An inductive sensor head has only two plain holes, and we need to slide it along a channel and clamp it from the far side of the channel's floor. Please design the piece in between.

Datum is the clamping screw's axis, x along the channel. The channel is 20.2 mm high, centred at y = -2, with two heads in a row in 43 mm of length, and its corners have a 3 mm radius. The M3 × 6 clamping screw comes through the floor, with 2.5 mm of floor under its head. The sensor head is 17 mm in x and 20 in y, 6.5 mm thick, also centred at y = -2. Its 2.9 mm holes are at (±4.5, -8), for M2.5 × 10 screws from the sensing side. A moving target passes 11.5 mm from the channel's floor, and the head should sit about 1 mm from it. There is hardly any load, only vibration and some oil. Two per gripper, so 1,600 a year.

Thickness comes first: 11.5 mm to the target, less 6.5 for the head and 1 for the gap, leaves 4 mm. Both kinds of screw then reach 3.5 mm into the plate, so neither comes out at the other side. That matters for the clamping screw, which would otherwise press on the sensor.

So it is a flat plate, laser cut from 4 mm 6061 sheet and then drilled and tapped in a jig. It is 17 mm long, like the head, so the plate takes none of the setting range. At 19.8 mm high it has 0.4 mm of play in the channel, enough to slide but too little to twist while the single screw is tightened. The corners have a 3 mm radius.

The M3 thread is tapped from the floor side and the two M2.5 threads from the head's side, each with a small lead-in.

CAD program (FreeCAD, mm):

```python
"""Head carrier. Takes a sensor head on z = 0, and is drawn against the channel's floor by its middle screw."""

import FreeCAD as App
import Part
from FreeCAD import Vector

BOX_R = 3
SENSOR_W = 17
SENSOR_H = 20
SENSOR_Z = -2
SENSOR_HOLES = [(-4.5, -8), (4.5, -8)]
CARRIER_H, CARRIER_T = SENSOR_H - 0.2, 4


def seat(d, depth, lead, point, out):
    """A flat-bottomed bore with its lead-in."""
    mouth = Part.makeCone(d / 2 + lead, d / 2, lead, point, -out)
    bore = Part.makeCylinder(d / 2, depth - lead, point - out * lead, -out)
    return mouth.fuse(bore)


carrier = Part.makeBox(SENSOR_W, CARRIER_H, CARRIER_T, Vector(-SENSOR_W / 2, SENSOR_Z - CARRIER_H / 2, 0))
corners = [e for e in carrier.Edges if e.BoundBox.ZLength > CARRIER_T / 2]
carrier = carrier.makeFillet(BOX_R, corners)
carrier = carrier.cut(seat(3, CARRIER_T, 0.2, Vector(0, 0, CARRIER_T), Vector(0, 0, 1)))
for x, y in SENSOR_HOLES:
    carrier = carrier.cut(seat(2.5, CARRIER_T, 0.2, Vector(x, y, 0), Vector(0, 0, -1)))

result = carrier.removeSplitter()
Part.show(result)
```
